- Two of these lie flat on each other between a compression spring and the cover of a hand-turned valve. The spring turns with the stem and the cover stands still.
- Spring: 44 mm outside, 34 mm inside, steel wire; 370 N at rest, 460 N while turning.
- Cover: a flat seat around a boss 32.7 mm across.
- Height for the pair: 3 mm.
- The seat is open out to 48 mm diameter.
- They sit in chlorinated water and must not need grease.
- 40,000 a year.

The pair must slip under load, so that the spring neither winds up nor scrapes the cover. Acetal slides on itself without grease, and it moulds cheaply at this number. Chlorine attacks it slowly, so its life in pool water is still to be tested.

The bore is 33 mm, which leaves 0.3 mm over the boss and centres the washer. The outside is 46 mm, so the spring's 44 mm coil stays 1 mm inside the edge. That gives 807 mm² of face, and 460 N presses on it with under 0.6 MPa on average.

Each washer takes half of the height, 1.5 mm, in one even thickness. The gate sits on the rim, so that both faces stay free to slide.

CAD program (CadQuery, mm):

```python
"""Spring washer."""

import cadquery as cq

SLIP_D, SLIP_BORE, SLIP_T = 46, 33, 1.5  # the spring's two washers
outside = SLIP_D
bore = SLIP_BORE
height = SLIP_T

result = (
    cq.Workplane("XY")
    .circle(outside / 2)
    .circle(bore / 2)
    .extrude(height)
)
```
